This driven shaft swirls a shaker's platform round a 25 mm circle at up to 550 rpm, day and night. Datum: shaft axis, z = 0 under the lower bearing.
- 6002 bearings (bore 15, width 9) at z 0 and 28; the shaft is pressed in from above, through a fitted 19 × 27 × 6 seal at z 38 to 44.
- Spills from above must stay out of a 24 mm opening, whose collar ends at z 47.
- Platform bearing, also 6002, at z 80 to 89; the table is at z 92.
- The counterweight rests at z 59, opposite the platform bearing: two M6 screws, 10 mm behind the axis, 11 mm to either side.
- Belt pulley, bore 12 mm, at z −24.5 to −13.5, with a 4 mm key; 0.87 N·m. A cover lies at z −31.
- Worst load: 581 N outwards and 137 N down at the platform bearing; the counterweight pulls back 436 N at z 66.5.
- 400 a year.

A 25 mm circle needs a throw of 12.5 mm. Shaft, web and pin are one piece of stainless 303, turned on two centres, so no joint can work loose.

Bending is greatest at the upper bearing: 581 × 52 − 436 × 34 = 15.4 N·m, plus 137 × 12.5 = 1.7 N·m. In the 15 mm journal, 17.1 N·m gives 52 MPa, which is low for this steel.

Above the journal the shaft grows to 19 mm for the seal, with a lead from 17.6 mm that opens the seal's lip. The web is 48 mm across and 6 mm thick. It reaches 12 mm past the edge of the 24 mm opening and roofs it, and it holds the pin's 19 mm shoulder, which extends 22 mm from the axis. Two M6 threads in it take the counterweight.

Circlip grooves secure the bearings and the pulley. The pulley's 12 mm seat has a keyway 2.5 mm deep. The pin ends at z 91.2, 0.8 mm under the table.

The model, in CadQuery:

```python
"""Main crank."""

import cadquery as cq

PLATE_Z = 31
PLATE_T = 10
PLATE_TOP = PLATE_Z + PLATE_T
THROW = 12.5
BORE = 15
BEARING_W = 9
SPACER_H = 19
SHOULDER_D = 19
SHOULDER_LEAD = (17.6, 1.5)
WEB_D, WEB_Z, WEB_T = 48, 94, 6
GROOVE_D, GROOVE_W, STUB = 14.3, 1.1, 2.2  # circlip DIN 471 15; the pins end 0.8 under the table
WEIGHT_BOLTS = [(-10, -11), (-10, 11)]
PULLEY_Z = 16.5
PULLEY_W = 11
END_D = 12
KEY_W = 4
KEY_L = 10
KEY_DEEP = 2.5
CARRIER_Z = 121


def turned(*points):
    """A solid of revolution about z from its (radius, z) outline."""
    return cq.Workplane("XZ").polyline(points).close().revolve(360, (0, 0, 0), (0, 1, 0))


def crank_shaft(end):
    """Journal, shoulder and web from the lower bearing's underside at z = 0; end is the outline below it."""
    web, seat = WEB_Z - PLATE_TOP, 2 * BEARING_W + SPACER_H
    return turned(*end, (GROOVE_D / 2, -GROOVE_W), (GROOVE_D / 2, 0), (BORE / 2, 0), (BORE / 2, seat), (SHOULDER_LEAD[0] / 2, seat),
                  (SHOULDER_D / 2, seat + SHOULDER_LEAD[1]), (SHOULDER_D / 2, web), (WEB_D / 2, web), (WEB_D / 2, web + WEB_T), (0, web + WEB_T))


def crank_pin():
    r, seat = BORE / 2, CARRIER_Z - PLATE_TOP
    top, root = seat + BEARING_W, WEB_Z + WEB_T - PLATE_TOP
    return turned((0, root), (SHOULDER_D / 2, root), (SHOULDER_D / 2, seat), (r, seat), (r, top), (GROOVE_D / 2, top), (GROOVE_D / 2, top + GROOVE_W),
                  (r, top + GROOVE_W), (r, top + STUB - 0.5), (r - 0.5, top + STUB), (0, top + STUB)).translate((THROW, 0, 0))


r, low = END_D / 2, PULLEY_Z - PLATE_TOP
end = [(0, low - STUB), (r - 0.5, low - STUB), (r, low - STUB + 0.5), (r, low - GROOVE_W), (r - 0.25, low - GROOVE_W), (r - 0.25, low), (r, low),
       (r, low + PULLEY_W), (BORE / 2, low + PULLEY_W), (BORE / 2, -GROOVE_W)]
keyway = (
    cq.Workplane("YZ", origin=(r - KEY_DEEP, 0, low + PULLEY_W / 2))
    .slot2D(KEY_L, KEY_W, 90)
    .extrude(KEY_W)
)
bolt_holes = (
    cq.Workplane("XY", origin=(0, 0, WEB_Z - PLATE_TOP))
    .pushPoints(WEIGHT_BOLTS)
    .circle(6 / 2)
    .extrude(WEB_T)
)
crank = crank_shaft(end).union(crank_pin()).cut(keyway).cut(bolt_holes)

result = crank
```
